The lower deck of a heavy-lift farm drone ties four arms together and carries the slung load, outdoors; 120 are needed a year. From its centre (x sideways, y ahead), arm sockets sit 190 mm out on the diagonals, each with M6 bolts at its middle and at (±56, ±31) along and across the arm, plus M4 screws at (44, 31) and (−44, −31); 25 mm legs pass at (±158, ±245), with M5 socket screws at (±179, ±254) and (±149, ±224); further screws are M5 at (±60, ±273) and (±179, ±115), M8 for the load eye at (±38, 0), M4 at (±62, ±8), and M3 at (±50, −125) and (±50, −185). Each arm pulls outward with 12 kN and the eye down with 1,520 N, battery holders 262 mm wide stand at x = ±200, and leads must pass near (0, 78) and (0, ±232).

Everything here is a flat pattern of holes, so I mill and drill it from 4 mm 7075-T6 sheet and anodise it. A laser would be quicker, but it leaves fine cracks along the cut edges of this alloy, and the rotors' shaking would make them grow from the bolt holes. An arm's 12 kN spreads over five bolts, 2.4 kN each, which is 100 MPa of bearing on 6 mm × 4 mm. For that to be shared, the M6 holes are a close 6.2 mm; the M5, M8 and M3 holes have ordinary clearance.

The outline is 434 × 568 mm and follows the sockets and posts. Between the battery holders it draws in to x = ±199, which leaves them 1 mm. The legs get 28 mm holes, 1.5 mm clear all round.

Three windows pass the leads: two of 90 × 50 mm at the ends and one of 60 × 50 mm ahead of the load eye. Their 10 mm corners keep stress from gathering there.

CAD program (FreeCAD, mm):

```python
"""Lower plate."""

import FreeCAD as App
import Part
from FreeCAD import Vector

CLEAR = {3: 3.4, 4: 4.5, 5: 5.5, 6: 6.6, 8: 9}  # ISO 273 medium
ARM_Z = 725
ROOT_ANGLES = (45, 135, 225, 315)
CORNERS = ((1, 1), (-1, 1), (-1, -1), (1, -1))
ROOT_START = 120
LOWER_T = 4
PLATE_QUARTER, PLATE_CORNER = ((199, 140), (218, 160), (186, 258), (148, 276), (90, 284)), 8
SOCKET_L = 140
SOCKET_R = ROOT_START + SOCKET_L / 2
SOCKET_BOLTS = [(x, y) for x in (-56, 56) for y in (-31, 31)] + [(0, 0)]
SOCKET_HOLE = 6.2  # close on the M6 bolts, which carry the arm's moment into the plates as shear
TIE_X = 44
TIE_Y = 31
TIE_HOLE = 4.2
TIE_THREADS = [(s * TIE_X, s * TIE_Y) for s in (-1, 1)]
POST_SCREW = 21
SHELL_POST_X, SHELL_POST_Y, HOLDER_POST_Y = 60, 294, 115
LEG_EAR = (8, 21)
LEG_WAY_D = 28
LOWER_WINDOWS = [(0, -232, 90, 50), (0, 232, 90, 50), (0, 78, 60, 50)]  # x, y, length, width
WINDOW_CORNER = 10
HANGER_SCREW = 38
CARRIER_X = 62
CARRIER_FOOT_Y = 8
BOARD_Y = -155
BOARD_HOLES = [(x, y) for x in (-50, 50) for y in (-30, 30)]
HOLDER_X = 200
HIP = (158, 245, 672)


def placed(x, y, z, angle=0):
    return App.Placement(Vector(x, y, z), App.Rotation(Vector(0, 0, 1), angle))


def point(place, *xyz):
    return place.multVec(Vector(*xyz))


ROOTS = [placed(0, 0, ARM_Z, a) for a in ROOT_ANGLES]
SOCKETS = [root * placed(SOCKET_R, 0, 0) for root in ROOTS]
SHELL_POSTS = [placed(sx * SHELL_POST_X, sy * SHELL_POST_Y, ARM_Z, 90 * sy) for sx, sy in CORNERS]
HOLDER_POSTS = [placed(sx * HOLDER_X, sy * HOLDER_POST_Y, ARM_Z, 90 - 90 * sx) for sx, sy in CORNERS]
LEG_SOCKETS = [placed(sx * HIP[0], sy * HIP[1], ARM_Z, a - 90 * sx * sy) for (sx, sy), a in zip(CORNERS, ROOT_ANGLES)]
ROOT_BOLTS = [point(socket, x, y, 0) for socket in SOCKETS for x, y in SOCKET_BOLTS]
TIE_SCREWS = [point(socket, x, y, 0) for socket in SOCKETS for x, y in TIE_THREADS]
FRAME_SCREWS = [point(post, -POST_SCREW, 0, 0) for post in SHELL_POSTS + HOLDER_POSTS]
FRAME_SCREWS += [point(socket, LEG_EAR[0], s * LEG_EAR[1], 0) for socket in LEG_SOCKETS for s in (-1, 1)]


def round_corners(prism, radius):
    return prism.makeFillet(radius, [e for e in prism.Edges if e.BoundBox.ZLength > 1])


def plate_outline():
    right = [(x, -y) for x, y in PLATE_QUARTER[::-1]] + list(PLATE_QUARTER)
    points = [Vector(x, y, 0) for x, y in right + [(-x, -y) for x, y in right]]
    return Part.Face(Part.makePolygon(points + points[:1]))


def centre_plate(thickness, windows, holes):
    holes = holes + [(p.x, p.y, SOCKET_HOLE) for p in ROOT_BOLTS] + [(p.x, p.y, CLEAR[5]) for p in FRAME_SCREWS]
    plate = round_corners(plate_outline().extrude(Vector(0, 0, thickness)), PLATE_CORNER)
    cutters = []
    for x, y, length, width in windows:
        window = Part.makeBox(length, width, thickness + 2, Vector(x - length / 2, y - width / 2, -1))
        cutters.append(round_corners(window, WINDOW_CORNER))
    for x, y, d in holes:
        cutters.append(Part.makeCylinder(d / 2, thickness + 2, Vector(x, y, -1)))
    return plate.cut(cutters)


holes = [(sx * HIP[0], sy * HIP[1], LEG_WAY_D) for sx, sy in CORNERS]
holes += [(sx * CARRIER_X, sy * CARRIER_FOOT_Y, CLEAR[4]) for sx, sy in CORNERS]
holes += [(s * HANGER_SCREW, 0, CLEAR[8]) for s in (-1, 1)] + [(p.x, p.y, TIE_HOLE) for p in TIE_SCREWS]
holes += [(x, BOARD_Y + y, CLEAR[3]) for x, y in BOARD_HOLES]

result = centre_plate(LOWER_T, LOWER_WINDOWS, holes)
Part.show(result)
```
